We need the rear panel of a motor column on a gas oven, 150 a year. It fills the 158 mm between the oven's inner wall and a thin side cover, and is 1,698 mm high. Taking distances outward from the inner wall and up from the lower edge, a snap-in mains inlet needs a 27.5 x 32 mm opening at 88.8 and 90 mm, and an M4 earth screw sits at 48.8 and 90 mm. The hot back panel and its shield are held by 4.2 mm tapping screws at 13.8 mm out, at heights of 24, 828, 870 and 1,674 mm. The side cover takes the same screws, 14 mm in front of the panel's rear face, at 24, 849 and 1,674 mm. Eight motors stand inside, the lowest 148 mm up and the rest every 202 mm; each needs a draught of room air.

A flat sheet of this height would flex each time the mains lead is pushed in, and would offer the side cover nothing to screw to. I fold 1.21 mm 304 sheet into a channel 158 mm wide with 25 mm flanges. One flange lies on the inner wall for welding; the other takes the side cover's three screws.

The sheet suits the snap-in inlet, whose wedges are made for a 1.2 mm panel. All holes are laser-cut before folding. Seven of 3.2 mm are pilots for the tapping screws, and a 4.6 mm hole clears the earth screw.

At each motor there is a row of five upright vents, 5 x 30 mm, at 11 mm pitch. That leaves webs of 6 mm, and the slots are too narrow for a finger. The bends have an inside radius of 2.5 mm.

CAD program (FreeCAD, mm):

```python
"""Inlet panel, placed as in the oven: x = 0 is the oven's middle, y = 0 its front and z = 0 the floor.

The inner wall's face, from which the brief measures outward, is at x = -781.21, and outward is -x.
The panel's lower edge is at z = 160.01 and its rear face at y = 736.
"""

import FreeCAD as App
import Part
from FreeCAD import Vector

THIN = 0.76
SHEET = 1.21
PAD = 6.35
WIDE_R = 2.5  # inside radius of the two bends
PILOT = 3.2
CLEAR = 4.6
HEIGHT = 1920
FASCIA = 62
CASTOR_H = 108
CHASSIS = 44.45
DECK, ROOF = CASTOR_H + PAD + CHASSIS + SHEET, HEIGHT - FASCIA
LEFT_SIDE, LEFT_WALL = -940, -780
REAR = 736
RETURN = 25
LAP = 15
SCREW_Z = (DECK + 24, (DECK + ROOF) / 2, ROOF - 24)
LEFT_SCREWS = [(REAR - 14, z) for z in SCREW_Z]
BACK_Z = (SCREW_Z[0], SCREW_Z[1] - 21, SCREW_Z[1] + 21, SCREW_Z[2])
BACK_SCREWS = [(LEFT_WALL - LAP, z) for z in BACK_Z]
VENT_L = 30
VENT_W = 5
VENT_PITCH = 11
VENT_SLOTS = 5
VENT_ROWS = (5, -31, -67)
TIERS, PITCH, LOWEST = 8, 202, 308
LEVELS = [LOWEST + i * PITCH for i in range(TIERS)]
GUIDE_X = LEFT_WALL - SHEET
INLET_AT, INLET_CUT, EARTH_AT = (-870, DECK + 90), (27.5, 32), (-830, DECK + 90)  # a fused IEC 60320 C14 inlet


def rounded_box(length, depth, height, corner, radius):
    """A box with its two upright rear edges rounded."""
    box = Part.makeBox(length, depth, height, corner)
    middle = corner.y + depth / 2
    edges = [e for e in box.Edges if e.BoundBox.ZLength > height / 2 and e.BoundBox.YMin > middle]
    return box.makeFillet(radius, edges)


def rear_hole(at, diameter):
    return Part.makeCylinder(diameter / 2, 16, Vector(at[0], REAR - 8, at[1]), Vector(0, 1, 0))


def rear_slot(at, width, height):
    return Part.makeBox(width, 4, height, Vector(at[0] - width / 2, REAR - 2, at[1] - height / 2))


x, y = LEFT_SIDE + THIN, REAR - RETURN
width, height = GUIDE_X - x, ROOF - DECK

inside = rounded_box(width - 2 * SHEET, RETURN - SHEET, height, Vector(x + SHEET, y, DECK), WIDE_R)
panel = rounded_box(width, RETURN, height, Vector(x, y, DECK), WIDE_R + SHEET).cut(inside)

vents = [
    (INLET_AT[0] + (i - (VENT_SLOTS - 1) / 2) * VENT_PITCH, level + VENT_ROWS[0])
    for level in LEVELS
    for i in range(VENT_SLOTS)
]

cuts = [rear_slot(INLET_AT, *INLET_CUT)]
cuts += [
    Part.makeCylinder(PILOT / 2, 16, Vector(x - 8, screw_y, screw_z), Vector(1, 0, 0))
    for screw_y, screw_z in LEFT_SCREWS
]
cuts += [rear_hole(at, PILOT) for at in BACK_SCREWS]
cuts.append(rear_hole(EARTH_AT, CLEAR))
cuts += [rear_slot(at, VENT_W, VENT_L) for at in vents]  # a draught across each motor

result = panel.cut(cuts)
Part.show(result)
```
